Twenty-eight of these links make one endless track for a small indoor robot. Neighbouring links hinge on a 3 mm acetal pin, 25 mm long and flush with the track's sides, and the hinges must keep a pitch of 14.3 mm when pulled. The links bend 30° round twelve-toothed sprockets. A sprocket has two toothed discs 2 mm thick, their middles 6.2 mm either side of the track's centre, with seats of 3.6 mm radius that receive the links' hinge ends; the teeth are 0.6 mm thick at the tip. In skid turns a link can arrive 1.7 mm aside and must still be caught. The pull reaches 4.3 N, on floors from laminate to carpet. A learner must be able to open the track anywhere with a punch. With two tracks on each of 150 robots, 8,400 are needed a year.

Pitch and engagement govern this link, not strength: at the eyes 4.3 N gives about 0.1 MPa. I print it in PETG on its flat inner face, so the pull runs along the layers. A printed hole isn't accurate enough for the pitch, so both eyes are opened in one jig.

Two side lugs and a middle knuckle grip the pin in eyes reamed to 2.95 mm. The next link's two knuckles turn freely in 3.2 mm. The free eye sits 14.2 mm from the tight one, and its 0.1 mm of one-sided play brings a pulled track to 14.3 mm. A punch drives the pin out.

The knuckles have a 3.2 mm radius, to lie in the sprocket's seats. Each disc gets a slit 2.6 mm wide that flares to 4.4 mm at the mouth and gathers a link that comes in aside. Its pitched roof prints without support. Outside, a raised M forms the tread, 5.8 mm from the hinge line.

CAD program (build123d, mm):

```python
"""Track link. An M in plan: two lugs and a middle knuckle on the pin at y = 0, two knuckles a pitch on. z points to the ground."""

import math
from build123d import *

PITCH = 14.3
TRACK_W = 25
KNUCKLE_R = 3.2
LINK_BACK = 3  # flat inner face, under the hinge line
TREAD = 5.8  # tread face, over the hinge line
MID_KNUCKLE_W = 5.2
LUG_W = 3
LUG_L = 3.5
LUG_RAMP = 25  # degrees, from the lug's round up to the tread
LINK_PLAY = 0.3
POCKET = KNUCKLE_R + 0.5  # room for the neighbour's knuckle, from the hinge line
APEX_W = 2.4
APEX_Y = 14.8
VALLEY_Y = 6
NOTCH_W = 4.4  # mouth of the notch under each apex
NOTCH_SLIT = 1.4
NOTCH_Y = 8.5
PIN_D = 3
PIN_TIGHT = 2.95  # reamed; the lugs and the middle knuckle grip the pin
PIN_FREE = 3.2  # drilled
FREE_EYE_Y = PITCH - (PIN_FREE - PIN_D) / 2  # set in by its play, so that a pulled track has the sprocket's pitch
LEAD_IN = 0.4
DISC_X = 6.2  # each disc's middle from the track's middle
DISC_T = 2
SLIT_W = DISC_T + 0.6
SLIT_MOUTH, SLIT_FLARE = 4.4, 2.4  # with the bevelled teeth it gathers a link that arrives 1.7 aside

edge, mid = TRACK_W / 2, MID_KNUCKLE_W / 2
lug, clear = edge - LUG_W, KNUCKLE_R + 1
ramp = Vector(-KNUCKLE_R, 0).rotate(Axis.Z, -LUG_RAMP)
ramp_top = ramp.X + (TREAD - ramp.Y) * math.tan(math.radians(LUG_RAMP))
slit = [(SLIT_MOUTH / 2, -clear), (SLIT_MOUTH / 2, -LINK_BACK), (SLIT_W / 2, SLIT_FLARE - LINK_BACK), (SLIT_W / 2, LINK_BACK)]
with BuildPart() as link:
    with BuildSketch(Plane.YZ):  # side outline, with the ramp up to the tread
        with Locations((PITCH / 2, 0)):
            SlotCenterToCenter(PITCH, 2 * KNUCKLE_R)
        Polygon((0, 0), (LUG_L, 0), (LUG_L, TREAD), (ramp_top, TREAD), (ramp.X, ramp.Y), align=None)
        with Locations((0, -LINK_BACK)):
            Rectangle(4 * PITCH, 1, align=(Align.CENTER, Align.MAX), mode=Mode.SUBTRACT)
    extrude(amount=edge)
    with BuildSketch(Plane.XY.offset(KNUCKLE_R - 0.8)):  # the raised chevron
        Polygon((0, 1), (edge, 1), (edge, LUG_L), (DISC_X + APEX_W / 2, APEX_Y), (DISC_X - APEX_W / 2, APEX_Y), (0, VALLEY_Y), align=None)
    extrude(amount=TREAD - KNUCKLE_R + 0.8)
    with BuildSketch(Plane.XY.offset(-clear)):  # plan outline
        Polygon((0, -clear), (mid, -clear), (mid, POCKET), (DISC_X - NOTCH_W / 2, POCKET), (DISC_X - NOTCH_SLIT / 2, NOTCH_Y),
                (DISC_X - NOTCH_SLIT / 2, PITCH - POCKET), (DISC_X + NOTCH_SLIT / 2, PITCH - POCKET), (DISC_X + NOTCH_SLIT / 2, NOTCH_Y),
                (DISC_X + NOTCH_W / 2, POCKET), (lug, POCKET), (lug, -clear), (edge, -clear), (edge, LUG_L),
                (lug - LINK_PLAY, PITCH - POCKET), (lug - LINK_PLAY, PITCH + clear), (mid + LINK_PLAY, PITCH + clear),
                (mid + LINK_PLAY, PITCH - POCKET), (0, PITCH - POCKET), align=None)
    extrude(amount=clear + TREAD + 1, mode=Mode.INTERSECT)
    with BuildSketch(Plane.XZ.offset(-POCKET)):  # room for a tooth, with a flared mouth and a pitched roof
        Polygon(*[(DISC_X + x, z) for x, z in slit], (DISC_X, LINK_BACK + SLIT_W / 2), *[(DISC_X - x, z) for x, z in slit[::-1]], align=None)
    extrude(amount=2 * POCKET - PITCH, mode=Mode.SUBTRACT)
    with BuildSketch(Plane.YZ.offset(DISC_X)):  # the round that the tooth pushes on, as wide as that mouth
        Polygon((PITCH - POCKET, -clear), (PITCH, -clear), (PITCH, 0), (PITCH - POCKET, 0), align=None)
        with Locations((PITCH, 0)):
            Circle(KNUCKLE_R, mode=Mode.SUBTRACT)
    extrude(amount=SLIT_MOUTH / 2, both=True, mode=Mode.SUBTRACT)
    with BuildSketch(Plane.YZ.offset(DISC_X)):  # the tooth's tip passes here
        Polygon((PITCH - clear, 0), (PITCH - KNUCKLE_R, 0), (PITCH - POCKET, 1.5), (PITCH - clear, 1.5), align=None)
    extrude(amount=SLIT_W / 2, both=True, mode=Mode.SUBTRACT)
    with BuildSketch(Plane.XZ.offset(clear)):  # bevel on the tread's shoulder
        Polygon((edge + 1, TREAD - 3), (edge + 1, TREAD + 1), (edge - 1.5, TREAD + 1), align=None)
    extrude(amount=-PITCH, mode=Mode.SUBTRACT)
    with BuildSketch(Plane.YZ):
        Circle(PIN_TIGHT / 2)
        with Locations((FREE_EYE_Y, 0)):
            Circle(PIN_FREE / 2)
    extrude(amount=edge, mode=Mode.SUBTRACT)
    chamfer([e for e in link.edges().filter_by(GeomType.CIRCLE) if e.is_closed and e.arc_center.X > 1], LEAD_IN)
    mirror(about=Plane.YZ)

result = link.part
```
